Two of these, one above the other with their centres 57 mm apart, tie a guardrail post to a short upright that presses on a concrete slab. Each spans the 120 mm between the two, meeting a flat wall of a 34.9 mm square tube with 4 mm corners at either end; both walls close off whatever lands on them. In a storm each one takes 1.5 kN of vertical shear and 4.2 kN of push or pull along its length. They live outdoors in rain and wet cement, and 8,000 are needed a year.

I take the same 34.9 mm square section as the neighbours, so a square saw cut will do; at the neighbours' rounded corners the weld fills the gap. In S355 a 1.6 mm wall is enough. Treated as a tube held at both ends, it bends with 1,500 N × 60 mm = 90 N m, or 43 MPa, and the push or pull adds about 21 MPa.

Rain and cement call for hot-dip zinc inside and out. The neighbours seal both ends, and a sealed hollow can burst in the bath. So one side wall gets two 10 mm holes, drilled in a jig, each 14 mm from an end. They sit 7 mm off the middle, one up and one down: air leaves by the upper hole and zinc by the lower.

The part in CadQuery (millimetres):

```python
"""Cross tube, drawn standing on end; in place it lies level, with +X up and its back at +Y."""

import cadquery as cq

INCH = 25.4
TUBE_R = 4                  # outside corners of all tubes
TUBE = 1.375 * INCH
FRAME_WALL = 1.6            # upright and cross tubes
WINDOW_W = 120              # window for the toe board
VENT = 10                   # vent and drain for the zinc bath, in each cross tube's back
VENT_END = 14
VENT_OFF = 7
VENTS = [(-VENT_OFF, VENT_END), (VENT_OFF, WINDOW_W - VENT_END)]


def square_tube(size, wall, length):
    bore = size - 2 * wall
    outer = cq.Workplane("XY").rect(size, size).extrude(length).edges("|Z").fillet(TUBE_R)
    inner = cq.Workplane("XY").rect(bore, bore).extrude(length).edges("|Z").fillet(TUBE_R - wall)
    return outer.cut(inner)


vents = cq.Workplane("XZ").pushPoints(VENTS).circle(VENT / 2).extrude(-TUBE)
tube = square_tube(TUBE, FRAME_WALL, WINDOW_W).cut(vents)

result = tube
```
